In a robot's leg drive, a turning nut pushes a screw rod in and out. Something at the mouth of the drive must guide the rod and keep it from turning with the nut. That is this part.

- The rod is nitrided steel, Ø14, with two flats 12 apart and rounded corners. It slides about 84 mm.
- At the peak thrust of 5.5 kN the nut tries to turn the rod with about 2.2 N m.
- The drive's aluminium front cap has a plain hole, Ø18.04 and 8 mm long, on the rod's axis. Behind it the cap opens to Ø34.
- Nothing may stand out beyond the cap's outer face.
- The drive works indoors and reverses constantly.
- Yearly need: 400.

The rod is hard steel, so the bush should be the softer partner and still stand edge pressure. Phosphor bronze does both.

The bore copies the rod's section with 0.08 mm of play. Under torque, half of each flat presses on the bush, about 3.1 mm wide over the 8 mm length. The two forces act some 4.2 mm apart: 2.2 N m / 4.2 mm = 520 N, or about 21 MPa on 25 mm². This is why the bush uses the whole length of the hole.

Outside it is a plain Ø18 cylinder, which leaves 0.04 mm in the hole for a film of retaining compound. That film carries only about 0.5 MPa at full torque, so no key or flange is needed. Chamfers of 0.3 mm lead the bush in. It is turned from bar, and the bore with its flats is milled.

CAD program (build123d, mm):

```python
"""Thigh guide bush."""

import math
from types import SimpleNamespace as Sizes
from build123d import *

SLIP = 0.04


def polar(radius, angle, centre=(0, 0)):
    return centre[0] + radius * math.cos(math.radians(angle)), centre[1] + radius * math.sin(math.radians(angle))


def circle_of(pcd, count, first=0, centre=(0, 0)):
    return [polar(pcd / 2, first + 360 * k / count, centre) for k in range(count)]


def linear_sizes(**given):
    s = Sizes(**given)
    s.rear = s.eye_l + 17
    s.front = s.rear + s.housing
    s.end = s.front + 15
    s.lugs = circle_of(s.od + 1, 4, 45)
    s.lug_d = s.od + 8
    s.stack_face = s.rear + 20
    s.step = s.stack_face + s.stack + 2
    s.encoder_lead, s.motor_lead = (s.stator / 2 - 11, 0), (s.stator / 2 - 1.9, 0)
    s.flats, s.guide = s.rod - 2, s.rod + 4
    s.board_screws = circle_of(s.stator - 9.5, 2, 90)
    return s


GUIDE_L = 8
LINEAR = {
    "Thigh": linear_sizes(od=52, slim=52, housing=120, stator=48, gap=33, stack=70, nut=25, nut_bore=20, rod=14, main=(25, 42, 9), tail=(25, 37, 7), eye_m=10, eye_l=20, eye_d=26, eye_w=10, ball=19, ball_w=13.9, neck=12.8, foot=12.8, rod_l=126,
                          thread_l=13, rated=2200, peak=5500, tail_bearing=6805, bearing_grams=(16, 28), rod_end_grams=(25, 16), grams=(535, 160, 190, 175)),
    "Calf": linear_sizes(od=46, slim=44.4, housing=141, stator=42, gap=27, stack=36, nut=20, nut_bore=16, rod=11, main=(20, 37, 9), tail=(20, 32, 7), eye_m=6, eye_l=16, eye_d=20, eye_w=5.5, ball=15, ball_w=16, neck=8.4, foot=12.4, rod_l=203,
                         thread_l=11, rated=900, peak=2200, tail_bearing=6804, bearing_grams=(13, 24), rod_end_grams=(9, 17), grams=(230, 55, 135, 170)),
}
ADD = Mode.ADD
CUT = Mode.SUBTRACT
PLANES = {"x": Plane.YZ, "y": Plane.XZ, "z": Plane.XY}
WAYS = {"+x": (1, 0, 0), "-x": (-1, 0, 0), "+y": (0, 1, 0), "-y": (0, -1, 0), "+z": (0, 0, 1), "-z": (0, 0, -1)}


def closed(corners):
    """A face from corners (way in, middle of the arc or None, way out), joined by lines."""
    edges = []
    for (start, middle, end), following in zip(corners, corners[1:] + corners[:1]):
        if middle is not None:
            edges.append(Edge.make_three_point_arc(start, middle, end))
        if (following[0] - end).length > 1e-6:
            edges.append(Edge.make_line(end, following[0]))
    return Face(Wire(edges))


def figure(*points):
    """A polygon; a third number rounds that corner."""
    spots, corners = [Vector(p[0], p[1]) for p in points], []
    for k, p in enumerate(points):
        here = spots[k]
        if len(p) == 2 or not p[2]:
            corners.append((here, None, here))
            continue
        a, b = (spots[k - 1] - here).normalized(), (spots[(k + 1) % len(spots)] - here).normalized()
        half = math.acos(a.dot(b)) / 2
        corners.append((here + a * (p[2] / math.tan(half)), here + (a + b).normalized() * (p[2] / math.sin(half) - p[2]), here + b * (p[2] / math.tan(half))))
    return closed(corners)


def disc(radius, u=0, v=0):
    return Face(Wire.make_circle(radius, Plane((u, v, 0))))


def oblong(u0, u1, v0, v1, radius=0):
    return figure((u0, v0, radius), (u1, v0, radius), (u1, v1, radius), (u0, v1, radius))


def prism(axis, start, end, sketch, mode=ADD):
    way = Vector(WAYS["+" + axis])
    extrude((PLANES[axis] * sketch).translate(way * start), amount=end - start, dir=way, mode=mode)


def turned(profile, mode=ADD):
    """Revolves (diameter, z) or (diameter, z, corner radius) about z."""
    revolve(Plane.XZ * figure(*((p[0] / 2, *p[1:]) for p in profile)), Axis.Z, mode=mode)


def tube(inner, outer, start, end, lead=0):
    """The profile of a ring between two heights, with its outer edges broken."""
    rim = [(outer - 2 * lead, start), (outer, start + lead), (outer, end - lead), (outer - 2 * lead, end)] if lead else [(outer, start), (outer, end)]
    return [(inner, start), *rim, (inner, end)]


def rod_section(s, play=0):
    """The rod has two flats, on which the guide bush takes the screw's torque."""
    shape = (disc((s.rod + play) / 2) & oblong(-s.rod, s.rod, -(s.flats + play) / 2, (s.flats + play) / 2)).face()
    return shape.fillet_2d(1.6 + play / 2, shape.vertices().filter_by(lambda corner: abs(corner.Y) > 1))


def guide_bush_profile(s):
    return tube(s.flats - 1, s.guide, 0, GUIDE_L, 0.3)


THIGH_DRIVE = LINEAR["Thigh"]
s = THIGH_DRIVE

with BuildPart() as bush:
    turned(guide_bush_profile(s))
    prism("z", 0, GUIDE_L, rod_section(s, 2 * SLIP), CUT)

result = bush.part
```
